The jaws of a small gripper are hard plastic and need a lining that holds a 50 g object without slipping. Two per gripper, 200 a year, in dry rooms.

Each jaw's gripping face is 14.4 wide and 35.6 long, measured along its curve from the root. At the root it is only about 7 wide: one edge slopes out from there and reaches the full width at 5.6 along the curve. It has a hollow of radius 22 and, nearer the tip, a hump of radius 12. The lining is fixed to this face and must follow it.

With the gripper shut, the bare faces are 3.1 apart at the tips, and play in the mechanism can add 1.5. The linings must still press on each other then. With the gripper open, the bare faces are 58.8 apart, and an object 45 wide has to pass between the linings.

Each jaw presses with only 1.45 N in steady use.

To hold 0.49 N between two pads at 1.45 N each, the friction must be at least 0.49 / 2.9 = 0.17. Soft foam gives several times that and moulds itself to the object.

The gap sets the thickness. Shut, with all the play taken up, the faces are 4.6 apart, so pads under 2.3 would not meet. At 3 mm each is still squeezed by 0.7. Open, 52.8 remains between them, enough for a 45 mm object.

The pad is a plain strip cut by laser from foam sheet, which needs no tool for 200 a year, and it is shaped to the jaw's two curves. It is 13.8 wide, 0.3 in from each edge of the jaw, so that no lip sticks out to catch and peel. It starts 6 mm from the face's root and runs to the tip, about 29.6 long, where small objects are held.

The sloping edge sets the start. At 4 mm from the root the jaw is only 12.1 wide, so a corner of the pad, 2.0 wide and 1.4 long, would hang over that edge and could catch and peel. The jaw has its full width from 5.6, so a pad that starts at 6 lies wholly on it.

CAD program (FreeCAD, mm):

```python
"""Grip pad. As it lies on the left jaw; z = 0 is its middle. The face's root is at x = 5, y = -5, and the other jaw lies toward -y."""

import math

import FreeCAD as App
import Part
from FreeCAD import Vector

FIT = 0.3  # from each edge of the jaw to the pad
JAW_T = 14.4
JAW_FACE, JAW_BENDS = [(5, -5), (18, -2.5), (32, -6.5), (40, -6.5)], (22, 12)  # gripping face, and its two radii
PAD_T, PAD_FROM = 3, 6  # the pad starts so far along the gripping face, where the jaw has its full width


def jaw_face():
    """Points along the gripping face from PAD_FROM on, three to each bend, with the direction at each."""
    corners = [Vector(x, y, 0) for x, y in JAW_FACE]
    ways = [(b - a).normalize() for a, b in zip(corners, corners[1:])]
    face = [(corners[0] + ways[0] * PAD_FROM, ways[0])]
    for corner, u, v, radius in zip(corners[1:], ways, ways[1:], JAW_BENDS):
        half = u.getAngle(v) / 2
        setback = radius * math.tan(half)
        middle = corner + (v - u).normalize() * (radius / math.cos(half) - radius)
        face += [(corner - u * setback, u), (middle, (u + v).normalize()), (corner + v * setback, v)]
    face.append((corners[-1], ways[-1]))
    return face


def edges(p):
    """Line, bend, line, bend, line."""
    return [
        Part.LineSegment(p[0], p[1]).toShape(),
        Part.Arc(p[1], p[2], p[3]).toShape(),
        Part.LineSegment(p[3], p[4]).toShape(),
        Part.Arc(p[4], p[5], p[6]).toShape(),
        Part.LineSegment(p[6], p[7]).toShape(),
    ]


path = jaw_face()
inner = [p for p, way in path]
outer = [p + way.cross(Vector(0, 0, 1)) * PAD_T for p, way in path]
outer.reverse()

profile = Part.Wire(
    edges(inner)
    + [Part.LineSegment(inner[-1], outer[0]).toShape()]
    + edges(outer)
    + [Part.LineSegment(outer[-1], inner[0]).toShape()]
)
half_width = JAW_T / 2 - FIT
pad = Part.Face(profile).extrude(Vector(0, 0, 2 * half_width))

result = pad.translated(Vector(0, 0, -half_width))
Part.show(result)
```
